A technician turns the first shut-off valve of a gas stick by hand, and must see from the front whether it is open. Positions are from the spindle's axis and the top of the fixed lock plate.

- Spindle: straight-knurled end, 7.09 mm across, reaching 13.15 mm up when open. It is first set to its closing load, so the handle must fix at any angle.
- Motion: a quarter turn from open (pointing left, along the line) to shut (pointing to the rear), sinking 0.75 mm. Torque is about 0.5 N m, an estimate.
- Stops: lugs 2.5 mm high on the plate, 14 to 19.5 mm out. Their faces are 1.75 mm to one side of the left and rear centre lines.
- Padlock: a shackle standing 14.5 mm behind and 4.5 mm left of the axis must block opening.
- Detent: 3 mm ball and a spring 2.8 mm across and 11.5 mm long when free, over dimples at 7.3 mm radius on the left and rear centre lines.
- Room: 23 mm to the rear, 14.7 mm to the right.
- Carries a tag and a label.
- 1,000 a year, no moulds.

The handle's direction is the signal, so it has a single wing that points along the line when open and across it when shut.

The wing is 3.5 mm thick. Its sides are then 1.75 mm from the centre line and meet the two lugs exactly a quarter turn apart. It is 19.5 mm long, which covers the lugs and puts the shackle in its way. At the tip, 0.5 N m takes 26 N. The underside is 1.15 mm above the plate when open, so the wing still overlaps the lugs by 1.35 mm.

The hub is a 16 mm square set at 45°, with a corner over the wing. The detent's 3.1 mm hole sits in that corner. Under a flat side its outer edge would lie in the wing, with walls of less than 0.4 mm.

A plain 7 mm hole, 12 mm deep, is pressed onto the knurl, which bites at whatever angle the spindle has been set. A 7 mm eye in the wing takes the tag, and a shallow recess on top the label.

It is milled from 6061 aluminium and anodised blue: light, quick to cut and easy to spot.

CAD program (FreeCAD, mm):

```python
"""Handle, pointing left as when open. z = 0 is its underside, then 1.15 mm above the lock plate."""

import FreeCAD as App
import Part
from FreeCAD import Vector

UP = Vector(0, 0, 1)
FRONT = Vector(0, -1, 0)
EDGE = 0.3
HANDLE_H = 18
HANDLE_AF = 16
HANDLE_R = 4
HANDLE_BEVEL = 1.5
WING_T, WING_L, WING_H, WING_BEVEL, EYE_R, EYE_Z, EYE_D = 3.5, 19.5, 14.5, 4.5, 14.5, 7.5, 7
LABEL_RIM, LABEL_DEPTH = 0.5, 0.3
SPINDLE_D = 7
SPINDLE_IN = 12
DETENT_R = 7.3
DETENT_HOLE = 3.1
DETENT_DEPTH = 11
HANDLE_HOLES = [
    Part.makeCylinder(SPINDLE_D / 2, SPINDLE_IN, Vector(0, 0, 0), UP),
    Part.makeCylinder(DETENT_HOLE / 2, DETENT_DEPTH, Vector(-DETENT_R, 0, 0), UP),
    Part.makeCylinder(EYE_D / 2, WING_T + EDGE, Vector(-EYE_R, WING_T / 2, EYE_Z), FRONT),
]


def rounded_square(side, radius, height, z):
    """Square prism with rounded corners, standing on z with its corners on the x and y axes."""
    box = Part.makeBox(side, side, height, Vector(-side / 2, -side / 2, z))
    upright = [e for e in box.Edges if e.BoundBox.ZLength > height / 2]
    prism = box.makeFillet(radius, upright)
    return prism.rotated(Vector(0, 0, 0), UP, 45)


inset = HANDLE_BEVEL + LABEL_RIM
body = rounded_square(HANDLE_AF, HANDLE_R, HANDLE_H, 0)
top_edges = [e for e in body.Edges if e.CenterOfMass.z > HANDLE_H - 0.01]
body = body.makeChamfer(HANDLE_BEVEL, top_edges)
label = rounded_square(HANDLE_AF - 2 * inset, HANDLE_R - inset, LABEL_DEPTH, HANDLE_H - LABEL_DEPTH)
body = body.cut(label)

outline = [(0, 0), (0, WING_H), (WING_BEVEL - WING_L, WING_H), (-WING_L, WING_H - WING_BEVEL), (-WING_L, 0), (0, 0)]
profile = Part.makePolygon([Vector(x, -WING_T / 2, z) for x, z in outline])
wing = Part.Face(profile).extrude(Vector(0, WING_T, 0))
body = body.fuse(wing).removeSplitter()

for hole in HANDLE_HOLES:
    body = body.cut(hole)

result = body
Part.show(result)
```
